This is the beam of a lifter's outer arm; 30 a year. Lengths are from the elbow's axis, heights from a plane 95 mm below the housings' tops.

1. Join two upright bearing housings, 72 mm in diameter, 775 mm apart, by welding.
2. Carry 84 kg at the far housing and 11.5 kg of arm: 690 N m at the elbow.
3. A stop bumper meets either side face 20 mm from the centreline, at heights 5 to 30.
4. Top: M20 x 1.5 conduit fittings at 130, 550 and 590.
5. Control side: M4 at 312.4 and 607.7, heights 24.5 and 53.5; M4 at 530, heights 20 and 58; a 10 mm cable hole at 480, height 20.
6. Other side: an M12 x 1.5 gland at 90, height 37.
7. A grip bar lies under the plane: M4 at 120 and 660, 9 mm each side of centre.
8. Cables run inside.

Cables inside and fittings on all four faces call for a closed box with flat sides. The bumper sets the width at 40 mm, so the depth has to carry the load: 80 x 40 x 4 box section in 304.

At the elbow, 690 N m gives 41 MPa. The weakest place is the first conduit hole, which takes 20 mm out of the top wall: about 45 MPa. The load of 84 kg bends the tube itself by some 0.9 mm.

The 4 mm wall also holds the threads. M4 gets more than five turns, so control box, terminal block and grip bar need no nuts inside a tube that nobody can reach into.

The gland's hole lies close to mid-height, where bending stress is low.

It is sawn, coped at both ends to the 72 mm housings so that the welds run round them, then drilled and tapped.

The model, in build123d:

```python
"""Second link tube."""

import math
from build123d import *

G127 = 12.7
FITTING = 20  # conduit fittings, M20 x 1.5
UP = (0, 0, 1)
DOWN = (0, 0, -1)
FRONT = (-1, 0, 0)
REAR = (1, 0, 0)
SIDES = (-1, 1)
LINK_2 = 775
LINK_WALL = 4
BARREL_D = 72
DRAG_Z = 1140
LINK_2_Z, LINK_2_W, LINK_2_H = 1103, 40, 80
LINK_2_PORTS = (-130, -550, -590)
FOLD_GLAND, FOLD_PORT = (-90, DRAG_Z - LINK_2_Z), (-480, 20)  # where the fold sensor's lead enters the link, and where it leaves it inside the control box
BOX_Y = -460
BOX_L = 308
BOX_Z = 39
BOX_END_Y = (BOX_L - G127) / 2
BOX_END_BOLTS = (-14.5, 14.5)
TERMINAL_Y = -70
TERMINAL_BOLTS = (-19, 19)
GRIP_Y = -390
GRIP_BAR_BOLTS = [(i * 9, j * 270) for i in SIDES for j in SIDES]
SMALL_GROMMET = 10
CORD_GLAND = 12


def frames(points, way):
    """Places at these points, with z pointing that way."""
    return [Plane(tuple(p), z_dir=way).location for p in points]


def on_x(points, x):
    return [(x, y, z) for y, z in points]


def drill(points, face, d, depth):
    """Holes into the face that looks this way."""
    with Locations(*frames(points, face)):
        Cylinder(d / 2, depth, align=(Align.CENTER, Align.CENTER, Align.MAX), mode=Mode.SUBTRACT)


def tube_section(w, h, wall):
    with BuildSketch() as section:
        RectangleRounded(w, h, wall + 1)
        RectangleRounded(w - 2 * wall, h - 2 * wall, 1, mode=Mode.SUBTRACT)
    return section.sketch


COPE_2 = math.sqrt((BARREL_D / 2) ** 2 - (LINK_2_W / 2) ** 2)

with BuildPart() as tube:
    with BuildSketch(Plane.XZ.offset(COPE_2 + 1)):
        with Locations((0, LINK_2_H / 2)):
            add(tube_section(LINK_2_W, LINK_2_H, LINK_WALL))
    extrude(amount=LINK_2 - 2 * COPE_2 - 2)
    drill([(0, 0, LINK_2_H), (0, -LINK_2, LINK_2_H)], UP, BARREL_D, LINK_2_H)
    drill([(0, y, LINK_2_H) for y in LINK_2_PORTS], UP, FITTING, LINK_WALL)
    drill([(-LINK_2_W / 2, BOX_Y + s * BOX_END_Y, BOX_Z + z) for s in SIDES for z in BOX_END_BOLTS], FRONT, 4, LINK_WALL)
    drill([(-LINK_2_W / 2, BOX_Y + TERMINAL_Y, BOX_Z + z) for z in TERMINAL_BOLTS], FRONT, 4, LINK_WALL)
    drill([(x, GRIP_Y + y, 0) for x, y in GRIP_BAR_BOLTS], DOWN, 4, LINK_WALL)
    drill(on_x([FOLD_GLAND], LINK_2_W / 2), REAR, CORD_GLAND, LINK_WALL)
    drill(on_x([FOLD_PORT], -LINK_2_W / 2), FRONT, SMALL_GROMMET, LINK_WALL)

result = tube.part
```
